Each ear of a toy robot is a translucent ring, lit from behind, with an opaque silver plate in its middle. Design the plate for the right ear.

- The ring's outline, as (backwards, up) in mm, has corners (−18, 35.6), (0, 36.8), (17, 36.2), (17.4, 16), (10.5, 11), (8, 0.7), (0, 0.2), (−17.5, 1.3), rounded by 9, 60, 8, 4, 3, 4, 20 and 9.
- The plate lies in a recess whose wall runs 4.4 mm inside that outline at its floor, and opens slightly outwards. It is 1.9 mm deep.
- The recess floor has a 3 mm hole at (−5, 13), free for use.
- A child's fingernail must find no edge to lift. 20 N on the plate may not loosen it.
- 100,000 a year, indoors.

A flat plate, 1.4 mm thick, ends 0.5 mm below the ring's rim, so a fingernail meets the ring first. Its edge runs 4.5 mm inside the ring's outline, which leaves 0.1 mm all round at the recess's floor, and more above it, for paint and fitting.

The first 0.9 mm of the edge is almost straight, to guide the plate into the recess. The last 0.5 mm is bevelled by 0.65 mm, which gives a crisp border against the lit ring.

I mould it in ABS and spray it silver. The gate sits on the back, opposite the 3 mm hole, so its stub has somewhere to go and the visible face stays clean. Glue over the flat back holds the plate, with no clips to break.

CAD program (CadQuery, mm):

```python
"""Right ear plate, where it sits on the robot: Y is backwards, and Z is the brief's height plus 340. Its back lies on the recess floor at X = -39.2, and its visible face looks to -X."""

import math
import cadquery as cq

FIT = 0.1
EAR = [(-18, 375.6, 9), (0, 376.8, 60), (17, 376.2, 8), (17.4, 356, 4), (10.5, 351, 3), (8, 340.7, 4), (0, 340.2, 20), (-17.5, 341.3, 9)]
EAR_X = (33.7, 39.2, 41.1)
EAR_RING = 4.4


def filleted(points, inset):
    """For each corner (u, v, radius) of a clockwise outline set in by inset: where its fillet starts and ends."""
    spots = [cq.Vector(u, v) for u, v, _ in points]
    ways = [(b - a).normalized() for a, b in zip(spots, spots[1:] + spots[:1])]
    corners = []
    for (_, _, radius), spot, u, v in zip(points, spots, ways[-1:] + ways[:-1], ways):
        bend = math.atan2(u.cross(v).z, u.dot(v))
        spot = spot + cq.Vector(u.y + v.y, -u.x - v.x) * (inset / (1 + u.dot(v)))
        r = max(radius + math.copysign(inset, bend), 0.3)
        back = r * math.tan(abs(bend) / 2)
        corners.append((spot - u * back, spot + v * back))
    return corners


def outline(points, inset=0.0, h=0.0):
    """That outline as a wire at X = h."""
    corners = filleted(points, inset)
    start = corners[-1][1]
    wire = cq.Workplane("YZ").workplane(offset=h).moveTo(start.x, start.y)
    for a, b in corners:
        wire = wire.lineTo(a.x, a.y).tangentArcPoint((b.x, b.y), relative=False)
    return wire.close().val()


def stepped(points, levels):
    """An outline carried through levels (height, inset), with flat sides and conical corners."""
    wires = [outline(points, inset, h) for h, inset in levels]
    return cq.Workplane(obj=cq.Solid.makeLoft(wires, True))


def make_left_ear_plate():
    return stepped(EAR, [(EAR_X[1], EAR_RING + FIT), (EAR_X[1] + 0.9, EAR_RING + 0.15), (EAR_X[1] + 1.4, EAR_RING + 0.8)])


part = make_left_ear_plate()

result = part.mirror("YZ")
```
